This rod links the piston of a 16 mm air cylinder to a moving table. Distances in mm run rearward from the back of the table's inner nut, with the table in.
- Inner nut: M5, from -6 to 0, run home against the rod. Its back is countersunk to 5 across, no wider. Front nut: M5, from -12 to -7, tightened to 2 N m.
- Cylinder's front wall: from 1 to 11.5, with a 6.4 hole for the rod.
- U-cup seal for a 6 mm rod, in a groove from 7 to 9.5. The rod slides 25.5 forward through it, and is fitted through it from behind, front end first, with a thimble over the thread to spare the lip.
- Magnet holder: seats on the rod at 41.5, with a 4.3 bore from there to 47.
- Piston: M4 blind thread, 7.1 deep from 47, tightened to 1.5 N m.
- The rod must be held against both torques, the front nut's with the piston already in the cylinder.
- Thrust 141 N out, 121 N in. Moist workshop air.
- 15,000 a year.

Moist air and a sliding seal call for stainless steel. 303 turns cleanly, and the 6 mm diameter is ground and polished for the seal. The rod is 65 mm long.

The M5 nose ends in a 1.5 mm relief, so the inner nut can run home on a shoulder 5.7 mm across. Behind it a slim chamfer, 0.8 mm long, opens the seal's lip during fitting. The shoulder's seat is only 5.9 mm², which is 24 MPa under full thrust; the front nut's preload loads it much harder and should be proved on samples.

Two flats, 5 mm across and 3 mm long, take a spanner. With the table in they lie inside the cylinder's front wall, so the rod is drawn out to reach them. They start 1 mm behind the shoulder, and their 30° ramps end 2.1 mm short of the seal's groove, so in service the seal never meets them. The ramps also lift the lip out as the rod goes in.

The M4 tail is 11.5 mm long: 5.5 mm through the holder and 6 mm into the piston.

CAD program (build123d, mm):

```python
"""Piston rod, along z from its front tip to the rear. The brief's zero, the inner nut's back, is at z = 12.

Places named _X count rearward from the cylinder's front face, 1 behind the brief's zero.
"""

import math
from build123d import *

ROD_D = 6
STROKE = 25
TRAVEL = STROKE + 0.5  # the middle of the stroke's tolerance, +1/0
FRONT_WALL = 10.5
BORE_LEAD_ANGLE = 15
LEG_T = 10
LEG_GAP = 4
RECESS_DEPTH = 6
NOSE_M = 5
FRONT_NUT_T = 5
INNER_NUT_T = 3
RELIEF_D, RELIEF_W = 3.9, 1.5
TAIL_M = 4
TAIL_ENGAGED = 6
ROD_EDGE, TIP_EDGE = 0.3, 0.6
SHOULDER_D, ROD_LEAD = 5.7, 0.8  # the inner nut's seat, and the long chamfer behind it that opens the rod seal's lip
FLATS_AF, FLATS_AT, FLATS_L = 5, 1, 3  # spanner flats behind the shoulder, which stop short of the rod seal
FLATS_RAMP = 30  # lifts the seal's lip out of the flats when the rod goes in
HOLDER_L = 8
SOCKET_DEPTH = 2.5
FRONT_BUMPER_T = 2
TABLE_X = -LEG_GAP - LEG_T
HOLDER_X = FRONT_WALL + TRAVEL + FRONT_BUMPER_T
PISTON_X = HOLDER_X + HOLDER_L
ROD_X = TABLE_X + RECESS_DEPTH - FRONT_NUT_T
SHOULDER_X = INNER_NUT_T - LEG_GAP  # the inner nut, run home on the shoulder, sets the table's gap
NOSE_L = SHOULDER_X - ROD_X
TAIL_L = HOLDER_L - SOCKET_DEPTH + TAIL_ENGAGED
ROD_L = PISTON_X + TAIL_ENGAGED - ROD_X


def ramp(from_d, to_d, angle=BORE_LEAD_ANGLE):
    """Length of a cone between two diameters."""
    return abs(to_d - from_d) / 2 / math.tan(math.radians(angle))


def half_section(points):
    """The sketch of a round piece from its (radius, height) corners."""
    with BuildSketch(Plane.XZ) as section:
        Polygon(*points, align=None)
    return section.sketch


r, nose, tail, shoulder = ROD_D / 2, NOSE_M / 2, TAIL_M / 2, ROD_L - TAIL_L
with BuildPart() as rod:
    revolve(half_section([
        (0, 0), (nose - TIP_EDGE, 0), (nose, TIP_EDGE), (nose, NOSE_L), (SHOULDER_D / 2, NOSE_L), (r, NOSE_L + ROD_LEAD),
        (r, shoulder - ROD_EDGE), (r - ROD_EDGE, shoulder), (tail, shoulder), (tail, ROD_L - TIP_EDGE), (tail - TIP_EDGE, ROD_L), (0, ROD_L)]), Axis.Z)
    # Thread relief
    revolve(half_section([(RELIEF_D / 2, NOSE_L - RELIEF_W), (r, NOSE_L - RELIEF_W), (r, NOSE_L), (RELIEF_D / 2, NOSE_L)]), Axis.Z, mode=Mode.SUBTRACT)
    # Spanner flats
    flat, start, end = FLATS_AF / 2, NOSE_L + FLATS_AT, NOSE_L + FLATS_AT + FLATS_L
    with BuildSketch(Plane.XZ):
        Polygon((flat, start), (ROD_D, start), (ROD_D, end + ramp(FLATS_AF, 2 * ROD_D, FLATS_RAMP)), (flat, end), align=None)
        mirror(about=Plane.YZ)
    extrude(amount=r, both=True, mode=Mode.SUBTRACT)

result = rod.part
```
